- Clear cover over a round display; it also has to hide the frame and screws around the picture.
- Datum: the top of the supporting frame's rim. The rim bears from 18.5 mm radius outward and is open for 16 mm at six o'clock.
- The case surrounds it with a 43.8 mm bore and ends 1.7 mm above the datum. The cover should lie flush there, with 0.2 mm left below it for the joint.
- The picture is 32.4 mm across. The display's glass lies 0.5 mm below the datum and must not be touched.
- A thumb pushes with 30 N.
- It gets wiped, and rubbed in parcels.
- 20,000 a year, with little money for tooling.

Acrylic sheet comes clear and already hard-coated, and a laser cuts it without a mould. The disc is 43.5 mm across, which leaves 0.15 mm round it in the bore, and 1.5 mm thick, which brings it flush.

The thickness must also keep it off the display. Supported at 18.5 mm radius, with a 3.2 GPa modulus, it sags 0.48 mm at the centre under 30 N, and there is 0.7 mm of air. At 1.2 mm it would sag 0.94 mm and touch. A push over the open part of the rim is still to be tested.

The back is printed black outside a 33 mm aperture. That clears the 32.4 mm picture by 0.3 mm all round and hides the frame. The print is on the back, where wiping cannot reach it.

CAD program (build123d, mm):

```python
"""Window. Its back is printed black outside the aperture. z = 0 is the back, 0.2 mm above the top of the frame's rim."""

from build123d import *

WINDOW_D = 43.5
WINDOW_T = 1.5
diameter = WINDOW_D
thickness = WINDOW_T
bore = 0

with BuildPart() as flat:
    with BuildSketch():
        Circle(diameter / 2)
        if bore:
            Circle(bore / 2, mode=Mode.SUBTRACT)
    extrude(amount=thickness)

result = flat.part
```
